The electronics bay of a spraying robot is kept under slight pressure, so that mist stays out. This part joins the inlet filter to the fan. Datum: inner face of the side cover, deck surface, middle of the inlet.

- Inlet slots in the cover fill 240 × 64 mm, centred 49 mm above the deck.
- A foam mat, 260 × 98 × 8, is glued over them. Press its border to 6 mm, so that all air goes through the mat.
- The cover with its mat pulls straight off.
- Fan: 80 × 80 × 25, 90 g, holes on 71.5 mm, 76 mm opening, blowing inward.
- M4 nuts in the aluminium deck, 136 mm each side of the middle and 20 mm from the cover.
- Temperature may change by 30 K after fitting.
- Room: 120 mm high, 80 mm deep with the fan.
- 20 a year.

Twenty a year do not pay for a mould, so the duct is printed in ASA. It is a box 256 × 98 × 28 mm with 2.4 mm walls, open towards the mat. Its rim bears on the foam all round, and the 251 × 93 mm opening inside it covers every slot. Nothing fastens rim to cover, so the cover lifts off freely.

The closed face has a 76 mm hole for the fan. Four 10 mm bosses behind it take M3 heat-set inserts on the 71.5 mm pattern.

Two feet, 4 mm thick, stand on the deck. Over their 272 mm pitch ASA grows more than aluminium by about 272 × 72 × 10⁻⁶ × 30 = 0.6 mm, or 0.3 mm at each screw. Holes of 5.5 mm round M4 screws leave 0.75 mm.

The part in CadQuery (millimetres):

```python
"""Air duct.

The origin is the middle of the closed face, where the fan sits: 34 mm from the cover's inner face and 49 mm above the deck.
x runs along the cover, y up and z into the bay.
"""

import cadquery as cq

WALL = 2.4  # printed shells
CLEAR = {3: 3.4, 4: 4.5, 5: 5.5, 6: 6.6, 8: 9}  # clearance holes, ISO 273
INSERT_D = 4
DUCT, DUCT_FOOT = (256, 98, 28), (16, 4)  # between the mat and the fan: length, height, depth; its feet
FAN_PITCH = 71.5
FAN_BORE = 76

length, high, deep = DUCT

feet = cq.Workplane("XY", origin=(0, (DUCT_FOOT[1] - high) / 2, -deep / 2)).box(
    length + 2 * DUCT_FOOT[0], DUCT_FOOT[1], deep
)
cavity = (
    cq.Workplane("XY", origin=(0, 0, -WALL))
    .rect(length - 2 * WALL, high - 2 * WALL)
    .extrude(-deep)
    .edges("|Z")
    .fillet(2)
)
bosses = cq.Workplane("XY").rarray(FAN_PITCH, FAN_PITCH, 2, 2).circle(10 / 2).extrude(-10)
inserts = cq.Workplane("XY").rarray(FAN_PITCH, FAN_PITCH, 2, 2).circle(INSERT_D / 2).extrude(-8)
bore = cq.Workplane("XY").circle(FAN_BORE / 2).extrude(-WALL)
screws = (
    cq.Workplane("XZ", origin=(0, DUCT_FOOT[1] - high / 2, -deep / 2))
    .pushPoints([(s * (length + DUCT_FOOT[0]) / 2, 0) for s in (-1, 1)])
    .circle(CLEAR[5] / 2)
    .extrude(DUCT_FOOT[1])
)

duct = (  # its rim presses on the mat, so that the fan draws through nothing else
    cq.Workplane("XY")
    .rect(length, high)
    .extrude(-deep)
    .edges("|Z")
    .fillet(4)
    .union(feet)
    .cut(cavity)
    .union(bosses)
    .cut(inserts)
    .cut(bore)
    .cut(screws)  # wide, as the plastic grows more than the deck
)

result = duct
```
